Sealed connection box on top of a motor; 3,000 a year. Datum: middle of the foot, x rearward.

- Panel below: four M5 threads at x −70 and 45, y ±51, screwed from inside; a foam gasket needs a fixed 1.4 mm gap.
- Through the floor: 30 mm lead seal at (62, 0), fan cable grommet in a 10 mm hole at (64, 46.3), earth post grommet in a 20 mm hole at (−35, −32).
- Two M32 × 1.5 glands face forward, caps 46 mm across. An M20 × 1.5 signal socket faces sideways; the motor's lifting lug, whose top is 21.6 mm above the foot, must slide past under its plug.
- Inside: stud board 36 × 100 mm with M5 screws 90 mm apart, a small terminal strip, a capacitor, and two M6 earth points that need bare metal.
- A lid with foam gasket closes it by four M4 screws.
- Height with lid: at most 120 mm.
- IP65, oil mist; fitters work in it with spanners.

So many bosses, stops and entries in one shell call for die casting, here in A380 with 3 mm walls. Draft is 1° outside and 1.5° inside.

The rim slopes by 15°. In front the wall rises to about 71 mm, enough for gland seats 48 mm across; at the rear it drops to 19 mm, so a spanner reaches the studs from behind. Pads thicken the wall to about 5.7 mm at the glands and socket, which gives each thread nearly four turns.

Bosses carry the board, strip and capacitor 15 mm up, and thin wires run beneath. The two earth bosses are cast higher and milled to 19 mm, bare of paint. Under the foot, four round stops 1.4 mm high set the gasket's gap.

The corners are filled in for the lid's screws, so that the gasket can pass inside them. Level counterbores in the sloping rim give the lid a square seat and locate it.

CAD program (FreeCAD, mm):

```python
"""Terminal box."""

import math
import FreeCAD as App
import Part
from FreeCAD import Vector

METRIC = {3: (0.5, 3.4, 5.5, 2.5), 4: (0.7, 4.5, 7, 3), 5: (0.8, 5.5, 8.5, 4), 6: (1, 6.6, 10, 5), 8: (1.25, 9, 13, 6), 12: (1.75, 13.5, 18, 10)}
DRILL_ANGLE = 140
GASKET_GAP = 1.4
LEAD_X = 301
LEAD_HOLE = 30
BLOCK_U = 51
BOX_X = 239
BOX_L, BOX_W, BOX_R, BOX_H = 194, 142, 9, 72
WALL, RIM_H, FOOT_CHAMFER, DRAFT, CORE_DRAFT = 3, 5.5, 5.5, 1, 1.5
SEAM_Z = 45
SEAM_ANGLE = 15
CAST_R = 1
FRONT_PAD = [(-54, BOX_H), (-52, 9, 14), (52, 9, 14), (54, BOX_H)]
SIDE_PAD = [(-79, BOX_H), (-77, 9, 14), (-34, 9, 14), (-32, 33, 3), (-17, 35, 7), (-16, BOX_H)]
GLAND_U, GLAND_Z, GLAND_THREAD, GLAND_SEAT_D, GLAND_SEAT_X = 29.5, 36.5, 32, 48, -95.8  # EN 60423 M32 x 1.5
SOCKET_X, SOCKET_Z, SOCKET_THREAD, SOCKET_SEAT_D, SOCKET_SEAT_U = -54, 38, 20, 30, 69.9  # EN 60423 M20 x 1.5; the lifting lug slides under its plug
LID_SCREWS = [(-87, 62, 78), (82.5, 61, 32.5)]  # x, y, seat
LID_SCREW_L, EAR_REACH = 20, 7
BOX_STOP_D = 10
SPOT_D, SPOT_DEPTH = 7.938, 3  # level counterbores in the sloping rim take the lid's stops, and locate it
EAR_POCKETS = [(-86.3, 60.9, 3.8, 52), (82.5, 59.6, 3.8, 7)]  # x, y, radius, depth: cored from below
BOX_SCREW_X = (-70, 45)
BOSS_Z, EARTH_Z = 15, 19  # the seats of all that is screwed into the box; the two earth seats are milled and left bare
BOARD_X = 8
BOARD_SCREW_U = 45
STRIP_AT = (-40, 34)
CAPACITOR_AT = (50, -33)
CAPACITOR_EAR = 24.5
EARTH_AT = (76, 24)
POST_X = -35
POST_U = -32
POST_HOLE = 20
LINK_PITCH = 28
GROMMET_AT, GROMMET_HOLE = (64, 46.3), 10
TERMINAL_STRIP_PITCH = 10  # pitch


def outline(corners, across):
    """An upright face from (across, z, radius) corners; the first and the last corner are sharp."""
    points = [across * c[0] + Vector(0, 0, c[1]) for c in corners]
    edges = []
    end = points[-1]
    for i, corner in enumerate(corners):
        point = points[i]
        if len(corner) < 3:
            edges.append(Part.LineSegment(end, point).toShape())
            end = point
            continue
        radius = corner[2]
        back = (points[i - 1] - point).normalize()
        ahead = (points[i + 1] - point).normalize()
        half = back.getAngle(ahead) / 2
        reach = radius / math.tan(half)
        start = point + back * reach
        crown = point + (back + ahead).normalize() * (radius / math.sin(half) - radius)
        edges.append(Part.LineSegment(end, start).toShape())
        end = point + ahead * reach
        edges.append(Part.Arc(start, crown, end).toShape())
    return Part.Face(Part.Wire(edges))


def core_d(thread):
    return round(thread - METRIC[thread][0], 1)


def tapped(thread, tap, drill):
    """A blind tapped hole, from z = 0 down."""
    r = core_d(thread) / 2
    point = r / math.tan(math.radians(DRILL_ANGLE / 2))
    profile = [(0, 0), (0, -drill - point), (r, -drill), (r, -tap), (thread / 2, -tap), (thread / 2, 0), (0, 0)]
    face = Part.Face(Part.makePolygon([Vector(x, 0, z) for x, z in profile]))
    return face.revolve(Vector(0, 0, 0), Vector(0, 0, 1), 360)


BOX_SCREWS = [(x, side * BLOCK_U) for x in BOX_SCREW_X for side in (1, -1)]
SEAM = App.Placement(Vector(0, 0, SEAM_Z), App.Rotation(Vector(0, 1, 0), SEAM_ANGLE))
LID_HOLES = [(x, side * y, seat) for x, y, seat in LID_SCREWS for side in (1, -1)]
BOSSES = [(BOARD_X, BOARD_SCREW_U, 5), (BOARD_X, -BOARD_SCREW_U, 5), (*EARTH_AT, 6), (CAPACITOR_AT[0] + CAPACITOR_EAR, CAPACITOR_AT[1], 4),
          (STRIP_AT[0], STRIP_AT[1] + TERMINAL_STRIP_PITCH, 3), (STRIP_AT[0], STRIP_AT[1] - TERMINAL_STRIP_PITCH, 3), (POST_X, POST_U + LINK_PITCH, 6)]  # x, y, thread
FLOOR_HOLES = [*[(x, y, METRIC[5][1]) for x, y in BOX_SCREWS], (LEAD_X - BOX_X, 0, LEAD_HOLE), (*GROMMET_AT, GROMMET_HOLE), (POST_X, POST_U, POST_HOLE)]


def seam_z(x):
    return SEAM_Z - x * math.tan(math.radians(SEAM_ANGLE))


def boss_thread(thread):
    """Top, tapped depth and drilled depth of a boss; those with M6 are the earth seats."""
    return (EARTH_Z, 14, 15.5) if thread == 6 else (BOSS_Z, 10, 11.5)


def lid_thread(x, seat):
    """Top, tapped depth and drilled depth of a lid screw's hole in the box."""
    top = round(seam_z(x) - SPOT_DEPTH, 1)
    tap = round(top - (seat - LID_SCREW_L) + 1.2, 1)
    return top, tap, tap + 1.5


def drafted(x0, x1, y0, y1, radius, z0, z1, draft):
    """A block with round corners that has its sizes at z0 and narrows toward z1."""
    end_radius = radius - abs(z1 - z0) * math.tan(math.radians(draft))
    (low, r_low), (high, r_high) = sorted([(z0, radius), (z1, end_radius)])
    # the axes of the corner cones
    xa, xb = min(x0, x1) + radius, max(x0, x1) - radius
    ya, yb = min(y0, y1) + radius, max(y0, y1) - radius
    along_x = Part.Face(Part.makePolygon([
        Vector(xa - r_low, ya, low), Vector(xb + r_low, ya, low),
        Vector(xb + r_high, ya, high), Vector(xa - r_high, ya, high),
        Vector(xa - r_low, ya, low)])).extrude(Vector(0, yb - ya, 0))
    along_y = Part.Face(Part.makePolygon([
        Vector(xa, ya - r_low, low), Vector(xa, yb + r_low, low),
        Vector(xa, yb + r_high, high), Vector(xa, ya - r_high, high),
        Vector(xa, ya - r_low, low)])).extrude(Vector(xb - xa, 0, 0))
    corners = []
    for x, y, turn in [(xb, yb, 0), (xa, yb, 90), (xa, ya, 180), (xb, ya, 270)]:
        corner = Part.makeCone(r_low, r_high, high - low, Vector(x, y, low), Vector(0, 0, 1), 90)
        corner.rotate(Vector(x, y, low), Vector(0, 0, 1), turn)
        corners.append(corner)
    return along_x.multiFuse([along_y, *corners]).removeSplitter()


def middle(edge):
    return edge.valueAt((edge.FirstParameter + edge.LastParameter) / 2)


def sharp_edges(part, hollow):
    """The inside corners of a part if hollow, and else its outside ones."""
    found = []
    for edge in part.Edges:
        point = middle(edge)
        normals = [face.normalAt(*face.Surface.parameter(point)) for face in part.ancestorsOfType(edge, Part.Face)]
        if len(normals) < 2:
            continue
        a, b = normals[:2]
        if math.degrees(a.getAngle(b)) > 5 and part.isInside(point + (a - b).normalize() * 0.05, 1e-6, False) == hollow:
            found.append(edge)
    return found


def corner_blocks(x, y, radius, z0, z1, draft):
    """Two blocks that fill the corners beyond x and y, on both sides."""
    return [drafted(x, math.copysign(130, x), side * y, side * 110, radius, z0, z1, draft) for side in (1, -1)]


def screw_ears():
    """The four corners are filled, so that the gasket passes inside the lid's screws."""
    return [ear for x, y, _ in LID_SCREWS for ear in corner_blocks(x - math.copysign(EAR_REACH, x), y - EAR_REACH, EAR_REACH, seam_z(x) + 5, 0, -CORE_DRAFT)]


def box_outside():
    half_l, half_w = BOX_L / 2, BOX_W / 2
    # where the wall stands out as far as the rim
    rim = Part.makeBox(300, 200, 2 * RIM_H, Vector(-150, -100, -RIM_H)).transformed(SEAM.toMatrix())
    front = outline(FRONT_PAD, Vector(0, 1, 0)).translated(Vector(-half_l - 1, 0, 0)).extrude(Vector(10, 0, 0))
    sides = outline(SIDE_PAD, Vector(1, 0, 0)).translated(Vector(0, -half_w - 1, 0)).extrude(Vector(0, 2 * (half_w + 1), 0))
    pads = rim.multiFuse([front, sides]).removeSplitter()
    pads = pads.common(drafted(-half_l, half_l, -half_w, half_w, BOX_R, BOX_H, 0, DRAFT))

    body = drafted(WALL - half_l, half_l - WALL, WALL - half_w, half_w - WALL, BOX_R - 1, BOX_H, 0, DRAFT)
    body = body.makeChamfer(FOOT_CHAMFER, [e for e in body.Edges if e.CenterOfMass.z < 0.01])
    body = body.fuse(pads).removeSplitter()
    above = Part.makeBox(400, 300, 200, Vector(-200, -150, 0)).transformed(SEAM.toMatrix())
    body = body.cut(above)
    for x, y, radius, depth in EAR_POCKETS:
        for side in (1, -1):
            body = body.cut(Part.makeCone(radius, radius - depth * math.tan(math.radians(CORE_DRAFT)), depth, Vector(x, side * y, 0)))
    stops = [Part.makeCylinder(BOX_STOP_D / 2, GASKET_GAP, Vector(x, y, -GASKET_GAP)) for x, y in BOX_SCREWS]
    body = body.multiFuse(stops).removeSplitter()
    return body.makeFillet(CAST_R, sharp_edges(body, hollow=True))


def box_room(stock=0):
    """The inside; stock is what is left on the earth seats for milling."""
    half_l, half_w = BOX_L / 2 - 2 * WALL, BOX_W / 2 - 2 * WALL
    room = drafted(-half_l, half_l, -half_w, half_w, BOX_R - 2, BOX_H, WALL, CORE_DRAFT)
    room = room.makeChamfer(4, [e for e in room.Edges if e.CenterOfMass.z < WALL + 0.01])
    for ear in screw_ears():
        room = room.cut(ear)
    for x, y, thread in [*BOSSES, (*CAPACITOR_AT, 1)]:  # the last one is only a rest
        height = boss_thread(thread)[0] + (stock if thread == 6 else 0) - WALL
        room = room.cut(Part.makeCone(thread / 2 + 2.9, thread / 2 + 2.2, height, Vector(x, y, WALL)))
    return room.makeFillet(CAST_R, [e for e in sharp_edges(room, hollow=False) if middle(e).z < seam_z(middle(e).x)])


box = box_outside().cut(box_room())
for x, y, d in FLOOR_HOLES:
    box = box.cut(Part.makeCylinder(d / 2, 2 * (WALL + 0.5), Vector(x, y, -WALL - 0.5)))
for x, y, thread in BOSSES:
    top, tap, drill = boss_thread(thread)
    box = box.cut(tapped(thread, tap, drill).translated(Vector(x, y, top)))
for x, y, seat in LID_HOLES:
    top, tap, drill = lid_thread(x, seat)
    box = box.cut(Part.makeCylinder(SPOT_D / 2, 5, Vector(x, y, top)))
    box = box.cut(tapped(4, tap, drill).translated(Vector(x, y, top)))
entries = [(Vector(GLAND_SEAT_X, side * GLAND_U, GLAND_Z), Vector(-1, 0, 0), GLAND_THREAD, GLAND_SEAT_D) for side in (1, -1)]
for seat, outward, thread, spot in [*entries, (Vector(SOCKET_X, SOCKET_SEAT_U, SOCKET_Z), Vector(0, 1, 0), SOCKET_THREAD, SOCKET_SEAT_D)]:
    box = box.cut(Part.makeCylinder(spot / 2, 5, seat, outward))
    box = box.cut(Part.makeCylinder(thread / 2, 16, seat - outward * 8, outward))

result = box
Part.show(result)
```
